Job: carry a servo motor on a shoulder reducer of a palletizing robot, in line with it, and close the reducer's grease room.

z = 0 is the outer face of the reducer's flange.
- Reducer: flange 325 across; a spigot of 284 with an O-ring stands 14 above it. Twenty-eight M12 screws on a 305 circle pass through the flange into the robot's frame, and must clamp this part too.
- Motor: its face lies at z = 44. Flange 180 square with its corners cut by 12.6, pilot 114.3 x 6 with an O-ring, four M12 screws on a 200 circle at 45°. A gear 60 across on its shaft goes in with the motor.
- Motor torque 110 N m at peak; motor mass 36 kg, hung out sideways.
- The grease room needs a filling port and a vent on this side.
- 300 a year.

Motor and reducer must share one axis, so this is a turned ring of C45 with both pilots bored in one chucking.

The recess of 284 mm is 14.5 deep and clears the spigot's end by 0.5, so the part seats on the flange and not on the spigot. The rim is 325 across, like the flange, and spreads the clamping over all of it. It is 23 mm thick, which keeps the 28 screws short. Inside them a boss of 250 mm rises to z = 44 and carries the motor's whole flange.

The bore stays 114.3 mm right through: it centres the motor and lets the gear pass. The four motor threads are blind, 21 mm deep in a floor of 29.5, because grease lies behind them. Two M10x1 ports, 110 mm from the axis on opposite sides, are the filler and the vent. They lie outside the motor's flange, so they can be reached with the motor on.

The part in CadQuery (millimetres):

```python
"""Adapter."""

import cadquery as cq

REDUCER_FLANGE, REDUCER_BODY = 325, 284
REDUCER_FLANGE_Z = (90, 118)
REDUCER_LENGTH = 132
SERVO_PILOT = 114.3
CHEEK_BACK = 222
SHOULDER_OUTPUT = CHEEK_BACK - REDUCER_FLANGE_Z[0]
SHOULDER_MOTOR = 294

ADAPTER_D = REDUCER_FLANGE
ADAPTER_RIM, ADAPTER_BOSS = 23, 250
ADAPTER_THICK = SHOULDER_MOTOR - SHOULDER_OUTPUT - REDUCER_FLANGE_Z[1]
ADAPTER_RECESS = REDUCER_LENGTH - REDUCER_FLANGE_Z[1] + 0.5
ADAPTER_PORTS = [(110, 0), (-110, 0)]  # grease in, and a vent; old grease leaves at the reducer's other end

# Flange and boss
flange = (
    cq.Workplane("XY")
    .circle(ADAPTER_D / 2)
    .extrude(ADAPTER_RIM)
    .faces(">Z").edges().chamfer(0.5)
    .faces("<Z").edges().chamfer(1)
)
boss = (
    cq.Workplane("XY")
    .circle(ADAPTER_BOSS / 2)
    .extrude(ADAPTER_THICK)
    .faces(">Z").edges().chamfer(2)
)

# Recess for the reducer's body, and the motor's pilot bore
recess = cq.Workplane("XY").circle(REDUCER_BODY / 2).extrude(ADAPTER_RECESS)
bore = cq.Workplane("XY").circle(SERVO_PILOT / 2).extrude(ADAPTER_THICK)
body = (
    flange.union(boss)
    .cut(recess)
    .cut(bore)
    .faces("<Z").edges(cq.selectors.RadiusNthSelector(0)).chamfer(1)
    .faces(">Z").edges(cq.selectors.RadiusNthSelector(0)).chamfer(1)
)
body = (
    body.edges(cq.selectors.NearestToPointSelector((0, 0, ADAPTER_RECESS)))
    .end()
    .edges(
        cq.selectors.BoxSelector(
            (-SERVO_PILOT / 2 - 1, -SERVO_PILOT / 2 - 1, ADAPTER_RECESS - 0.1),
            (SERVO_PILOT / 2 + 1, SERVO_PILOT / 2 + 1, ADAPTER_RECESS + 0.1),
            boundingbox=True,
        )
    )
    .chamfer(0.5)
)

# Clearance holes for the reducer's M12 case screws
case_holes = (
    cq.Workplane("XY")
    .polarArray(305 / 2, 0, 360, 28)
    .circle(13.5 / 2)
    .extrude(ADAPTER_RIM)
)

# M12 for the motor, 21 deep in a core hole 24 deep
THREAD, CORE = 12, 10.3
tapped = (
    cq.Workplane("XZ")
    .polyline([
        (0, 0),
        (THREAD / 2, 0),
        (THREAD / 2, -21),
        (CORE / 2, -21),
        (CORE / 2, -24),
        (0, -24 - 0.3 * CORE),
    ])
    .close()
    .revolve(360, (0, 0), (0, 1))
    .val()
)
motor_holes = (  # blind: the grease lies behind them
    cq.Workplane("XY", origin=(0, 0, ADAPTER_THICK))
    .polarArray(200 / 2, 45, 360, 4)
    .eachpoint(lambda loc: tapped.moved(loc), True)
)

# M10 x 1 grease ports
ports = (
    cq.Workplane("XY", origin=(0, 0, ADAPTER_RECESS))
    .pushPoints(ADAPTER_PORTS)
    .circle(10 / 2)
    .extrude(ADAPTER_THICK - ADAPTER_RECESS)
)

result = body.cut(case_holes).cut(motor_holes).cut(ports)
```
